A drone's boom hangs under its right wing on this part, and comes off by two M5 hand screws. The datum is the front screw's axis where it meets the boom tube's, 22 mm across. The rear screw is 140 mm aft, in a wing boss 12 mm across whose foot is 27.5 mm up; at the front the wing offers an 11.3 mm bore, 39.5 mm up to its end. Spacing may err by 0.5 mm. The wing's underside lies 29 to 36 mm up. The shell is open from 63 mm ahead to 173 mm aft. A connector, 32 × 14 mm with 38 mm ears, must float 1 mm, its mouth 31 mm ahead and 28.5 mm up. A keeper 2 mm thick is held down over its ears by two 2.2 mm tapping screws, 45 mm apart. Two controllers, 66 × 24 × 8.5 mm, stand on edge 94 mm aft, 12.4 mm off centre. Rotors 295 mm ahead and 471 mm aft each lift 59 N. A left boom must not fit; to tell them apart, the wing has a 4.6 mm hole 11 mm aft and 5 mm outboard, 39 mm up to its end. Need: 200 a year.

Lifting at the aft rotor alone, the boom pries on the front screw with 59 × 331 / 140 = 140 N. Sintered PA12 carries that, with brass M5 inserts 8 mm long for screws that are undone daily.

Under each screw a hoop 18 mm long grips the tube, with 1.6 mm of wall and a 0.1 mm glue line. A cross pin at the front hoop sets place and angle.

Only the front may locate the boom. A post 11 mm across enters the wing's bore with 0.3 mm of play. The rear boss stands in a slot of 13.5 × 12.3 mm, which allows 0.75 mm each way along the boom but still aims it. A 4 mm peg, 11 mm aft of the post and 5 mm off centre, blocks the wrong wing.

The top follows the wing's underside with 0.15 mm of clearance. The connector's pocket is 1 mm larger on every side, with a ledge under its ears. Behind it, two walls 1 mm thick give the controllers flat faces to be bonded to.

CAD program (CadQuery, mm):

```python
"""Right saddle."""

import math
import cadquery as cq

SKIN = 0.45
SEAM = 0.09  # half the glue line between two skins
GLUE = 0.1  # glue line between other pieces
LEAD_IN = 0.6  # at the mouth of a seat
DRAFT = 2  # degrees, at the seam of the boom's shell
PLATE = 2
THICKNESS, CAMBER = 0.12, 0.04  # of the chord
DIHEDRAL = 0.7
WING = ((0, 347, 614), (175, 356, 611), (335, 367, 609), (495, 381, 608), (695, 404, 608), (885, 438, 608), (997, 471, 608),
        (1061, 497, 608), (1103, 524, 608), (1130, 554, 608), (1145, 586, 606))
BOOM_PLUG_X = 398
PLUG = (32, 14)
SOCKET_LONG = 14
SOCKET_EARS, FLOAT, EAR_PLAY = (38, 10, 1.5), 1, 0.2  # a socket floats sideways; its ears lie between a ledge and a keeper
KEEPER_BACK, KEEPER_SCREW, LEDGE = 1.8, 22.5, 2.7  # the keeper lies so far behind the socket's mouth
BOOM_Y, BOOM_Z = 330, -36  # from the wing's root and chord plane
BOOM = (
    (65, 3.5, -2, 5, 1.5, 2.0, 2.0, 0),
    (78, 12, -8, 10, 1, 2.0, 2.0, 0),
    (100, 21, -14, 15, 1, 2.2, 2.1, 0),
    (134, 27, -18, 18, 1, 2.6, 2.2, 0),
    (175, 22, -18, 18, 0, 2.7, 2.5, 0),
    (225, 19, -18, 18, 0, 2.8, 2.7, 0),
    (325, 19, -18, 18, 0, 2.8, 2.7, 0),
    (355, 19, -18, 23, 0, 2.8, 2.7, 0),
    (385, 20, -18, 36, 0, 3.0, 2.8, 0),
    (420, 20, -18, 44, 0, 3.4, 3.0, 0),
    (570, 20, -18, 44, 0, 3.4, 3.0, 0),
    (610, 19, -18, 30, 0, 3.0, 2.8, 0),
    (660, 19, -18, 18, 0, 2.8, 2.7, 0),
    (820, 19, -18, 18, 0, 2.8, 2.7, 0),
    (860, 22, -18, 18, 0, 2.7, 2.5, 0),
    (900, 27, -18, 18, 0, 2.6, 2.2, 0),
    (950, 20, -17, 17, 0, 2.4, 2.2, 0),
    (1036, 13, -13, 13, 0, 2.0, 2.0, 0),
)
PYLON_TOP = 27.5  # the saddle closes the pylon above this
PYLON_NOTCH = ((366, PYLON_TOP - 4), (378, PYLON_TOP - 4), (390, PYLON_TOP), (602, PYLON_TOP), (602, 48), (366, 48))
BOOM_SCREW_X = (429, 569)
BOSS_D = 12
BOSS_PLAY, BOSS_FLOAT = 0.3, 0.6  # the front post places a boom; the rear boss only aims it, and floats so far fore and aft in a slot
POST_D, PEG_AT, PEG_D, PEG_TOP = 11, (440, 5), 4, 38  # the saddle's post, and the peg that keeps a boom off the wrong wing
TUBE_D = 22
DOWEL_HOLE = 2.05
ESC_X = 523
ESC_Y = 12.4
BOOM_CORNER = 3.5


def flip(v):
    return cq.Vector(v.x, -v.y, v.z)


def block(x0, x1, y0, y1, z0, z1):
    return cq.Workplane().box(x1 - x0, y1 - y0, z1 - z0, centered=False).translate((x0, y0, z0))


def round_bar(a, b, d):
    """A cylinder from point a to point b."""
    a, b = cq.Vector(*a), cq.Vector(*b)
    return cq.Solid.makeCylinder(d / 2, (b - a).Length, a, b - a)


def post(x, y, z0, z1, d):
    return round_bar((x, y, z0), (x, y, z1), d)


def seat_bore(mouth, end, d):
    """The tool for a bore with a lead-in at its mouth."""
    way = (cq.Vector(*end) - cq.Vector(*mouth)).normalized()
    lead_in = cq.Solid.makeCone(d / 2 + LEAD_IN + 0.1, d / 2 - 0.1, LEAD_IN + 0.2, cq.Vector(*mouth) - way * 0.1, way)
    return cq.Workplane(obj=round_bar(mouth, end, d)).union(lead_in)


def fair(rows, x):
    """The row at x, on curves that pass through the given rows and never overshoot them."""
    k = min(max(sum(r[0] <= x for r in rows) - 1, 0), len(rows) - 2)
    rate = lambda i, c: (rows[i + 1][c] - rows[i][c]) / (rows[i + 1][0] - rows[i][0])

    def slope(i, c):
        p, q = rate(max(i - 1, 0), c), rate(min(i, len(rows) - 2), c)
        return 2 * p * q / (p + q) if p * q > 0 else 0

    h = rows[k + 1][0] - rows[k][0]
    t = (x - rows[k][0]) / h
    return [(1 + 2 * t) * (1 - t) ** 2 * rows[k][c] + t * (1 - t) ** 2 * h * slope(k, c)
            + t * t * (3 - 2 * t) * rows[k + 1][c] + t * t * (t - 1) * h * slope(k + 1, c) for c in range(1, len(rows[0]))]


def steps(a, b, count):
    return [a + (b - a) * k / count for k in range(count + 1)]


def spaced(points, count):
    """Points at even steps along a fine polyline."""
    run = [0]
    for a, b in zip(points, points[1:]):
        run.append(run[-1] + math.dist(a, b))
    found = [(min(sum(r <= s for r in run) - 1, len(run) - 2), s) for s in steps(0, run[-1], count)]
    return [tuple(u + (v - u) * (s - run[i]) / (run[i + 1] - run[i]) for u, v in zip(points[i], points[i + 1])) for i, s in found]


def ring(run):
    """A closed outline: a spline through a run of points, and a line from its end to its start."""
    return cq.Wire.assembleEdges([
        cq.Edge.makeSpline(run, parameters=list(range(len(run)))),
        cq.Edge.makeLine(run[-1], run[0]),
    ])


HULL_POINTS = 28


def hull_outside(rows, x):
    """(y, z) from crown to belly on the right side of a hull."""
    half, belly, crown, mid, full_up, full_down, lean = fair(rows, x)
    fine = []
    for turn in steps(math.pi / 2, -math.pi / 2, 600):
        high, full = (crown - mid, full_up) if turn > 0 else (belly - mid, full_down)
        rise = abs(math.sin(turn)) ** (2 / full)
        y = half * round(math.cos(turn), 12) ** (2 / full) * (1 - (turn < 0) * lean * rise ** 1.5)
        fine.append((y, mid + rise * (high - math.copysign(y * math.tan(math.radians(DRAFT)), high))))
    return spaced(fine, HULL_POINTS)


def over(rows, x):
    """A section's run from left to right over its crown."""
    half = [cq.Vector(x, y, z) for y, z in hull_outside(rows, x)[:HULL_POINTS // 2 + 1]]
    return [flip(p) for p in half[:0:-1]] + half


def hull_cap(rows, x0, x1, pitch=15):
    """The top of a hull from x0 to x1."""
    return cq.Solid.makeLoft([ring(over(rows, x)) for x in steps(x0, x1, max(round((x1 - x0) / pitch), 3))])


def foil_height(plan, y, u, side):
    """Height of the upper (side 1) or lower (side -1) face at the fraction u of the chord."""
    nose, tail = fair(plan, y)
    half = 5 * THICKNESS * (0.2969 * math.sqrt(u) - 0.126 * u - 0.3516 * u ** 2 + 0.2843 * u ** 3 - 0.1036 * u ** 4)
    camber = CAMBER * (1 - ((u - 0.4) / (0.4 if u < 0.4 else 0.6)) ** 2)
    return (tail - nose) * (camber + side * half) + side * (SKIN + SEAM) * u


def foil_z(plan, x, y, side):
    """Height of a face at x and y."""
    nose, tail = fair(plan, y)
    return foil_height(plan, y, (x - nose) / (tail - nose), side)


def foil(plan, y, side, inset=0.0):
    """Points from the nose aft to the tail, inset under the face."""
    nose, tail = fair(plan, y)
    point = lambda u: cq.Vector(nose + (tail - nose) * u, y, foil_height(plan, y, u, side))
    points = [cq.Vector(nose + inset, y, 0)]
    for turn in steps(0, math.pi / 2, 18)[1:]:
        u = 1 - math.cos(turn)
        along = (point(u + 1e-5) - point(u - 1e-5)).normalized()
        points.append(point(u) + cq.Vector(along.z, 0, -along.x) * (side * inset))
    return points


def foil_round(plan, y, inset=0.0):
    """A whole section's points: from the rear of the upper face round the nose to the rear of the lower."""
    return foil(plan, y, 1, inset)[:0:-1] + foil(plan, y, -1, inset)


def foil_body(plan, ys, inset=0.0):
    """A panel's solid through sections at ys."""
    return cq.Solid.makeLoft([ring(foil_round(plan, y, inset)) for y in ys])


def rounded_outline(points, radius, less=0.0):
    outline = cq.Wire.makePolygon([cq.Vector(x, y, 0) for x, y in points], close=True)
    outline = outline.fillet2D(radius, outline.Vertices())
    if less:
        outline = outline.offset2D(-less)[0]
    return cq.Sketch().face(outline)


def across(points, radius, less=0.0):
    """A prism along y through an outline of (x, z) corners."""
    return cq.Workplane("XZ").workplane(offset=-150).placeSketch(rounded_outline(points, radius, less)).extrude(300)


SOCKET_WAY = (PLUG[0] + 2 * FLOAT, PLUG[1] + 2 * FLOAT)
KEEPER_SEAT = KEEPER_BACK + PLATE  # depths from a socket's mouth
EAR_SEAT = KEEPER_SEAT + EAR_PLAY + SOCKET_EARS[2]
LEDGE_BACK = EAR_SEAT + LEDGE


def keeper_outline(more=0.0):
    half = [(KEEPER_SCREW + 3, 3.5), (SOCKET_WAY[0] / 2 + 2.5, SOCKET_WAY[1] / 2 + 2)]
    half += [(-x, y) for x, y in half[::-1]]
    return rounded_outline([*half, *[(-x, -y) for x, y in half]], 3, -more)


def socket_pocket(x, z):
    """Room for a socket whose mouth lies at x and z: the keeper's seat, the ledge that its ears bear on, and the way for its body."""
    mouth = cq.Workplane(origin=(x, 0, z))
    return (
        cq.Workplane(origin=(x, 0, z - KEEPER_SEAT))
        .placeSketch(keeper_outline(0.3))
        .extrude(10 + KEEPER_SEAT)
        .union(mouth.rect(SOCKET_EARS[0] + 2 * FLOAT, SOCKET_EARS[1] + 2 * FLOAT).extrude(-EAR_SEAT))
        .union(cq.Workplane(origin=(x, 0, z)).rect(*SOCKET_WAY).extrude(-(SOCKET_LONG + 2)))
        .union(
            cq.Workplane(origin=(x, 0, z))
            .pushPoints([(KEEPER_SCREW, 0), (-KEEPER_SCREW, 0)])
            .circle(0.85)
            .extrude(-(LEDGE_BACK + 1))
        )
    )


BOSS_FOOT = BOOM_Z + PYLON_TOP  # the wing's rear boss stands on the saddle at this height, from the wing's chord plane


def boss_top(x):
    return round(foil_z(WING, x, BOOM_Y, 1) + 1.2)


POST_TOP = BOSS_FOOT + boss_top(BOOM_SCREW_X[0]) - boss_top(BOOM_SCREW_X[1])  # the saddle's post rises so far that both screws are alike
SOCKET_Z = PYLON_TOP + 1  # the mating face of the boom's connector
INSERT_SEATS = tuple(zip(BOOM_SCREW_X, (POST_TOP - BOOM_Z, PYLON_TOP)))


def make_right_saddle():
    """Fits the wing's underside, takes the two hand screws, and holds the socket and both controllers.
    x runs aft, y to the right and z up; y and z count from the boom tube's axis, and the front screw stands at x = 429."""
    wing = foil_body(WING, steps(BOOM_Y - 25, BOOM_Y + 25, 2), -0.15).translate(cq.Vector(0, -BOOM_Y, -BOOM_Z))
    saddle = (
        cq.Workplane(obj=hull_cap(BOOM, 362, 622, pitch=10))
        .intersect(across(PYLON_NOTCH, BOOM_CORNER, GLUE))
        .cut(block(360, 625, -30, 30, -BOOM_Z - 1.4, 60))
        .cut(wing)
    )
    saddle = saddle.union(
        cq.Workplane(origin=(BOOM_PLUG_X, 0, SOCKET_Z - LEDGE_BACK))
        .placeSketch(keeper_outline(1.5))
        .extrude(LEDGE_BACK - 0.5)
    )
    for x in BOOM_SCREW_X:
        saddle = saddle.union(round_bar((x - 9, 0, 0), (x + 9, 0, 0), TUBE_D + 3.4))
        saddle = saddle.union(block(x - 9, x + 9, -7, 7, 0, PYLON_TOP + 1))
    saddle = saddle.union(block(ESC_X - 30, BOOM_SCREW_X[1] - 8, -ESC_Y + GLUE, ESC_Y - GLUE, 0, PYLON_TOP + 1))
    saddle = saddle.cut(block(446, BOOM_SCREW_X[1] - 11, -11.3, 11.3, -1, 40))
    for x, y, top, d in ((BOOM_SCREW_X[0], 0, POST_TOP - BOOM_Z, POST_D), (*PEG_AT, PEG_TOP, PEG_D)):
        saddle = saddle.union(post(x, y, PYLON_TOP + 0.5, top - 1, d))
        saddle = saddle.union(cq.Solid.makeCone(d / 2, d / 2 - 1, 1, cq.Vector(x, y, top - 1), cq.Vector(0, 0, 1)))
    saddle = saddle.cut(seat_bore((BOOM_SCREW_X[0] - 9, 0, 0), (600, 0, 0), TUBE_D + 2 * GLUE))
    saddle = saddle.cut(socket_pocket(BOOM_PLUG_X, SOCKET_Z))
    boss_slot = (
        cq.Workplane(origin=(BOOM_SCREW_X[1], 0, PYLON_TOP))
        .slot2D(2 * BOSS_FLOAT + BOSS_D + BOSS_PLAY, BOSS_D + BOSS_PLAY)
        .extrude(BOSS_D)
    )
    saddle = saddle.cut(boss_slot)
    for x, top in INSERT_SEATS:
        saddle = saddle.cut(seat_bore((x, 0, top), (x, 0, top - 8), 6))
        saddle = saddle.cut(post(x, 0, 8, top, 5.2))
    # the cross pin through the boom tube lies level with the floor
    dowel_hole = round_bar((BOOM_SCREW_X[0], -40, 0), (BOOM_SCREW_X[0], 40, 0), DOWEL_HOLE)
    return saddle.cut(dowel_hole.rotate(cq.Vector(0, 0, 0), cq.Vector(1, 0, 0), -DIHEDRAL))


result = make_right_saddle()
```
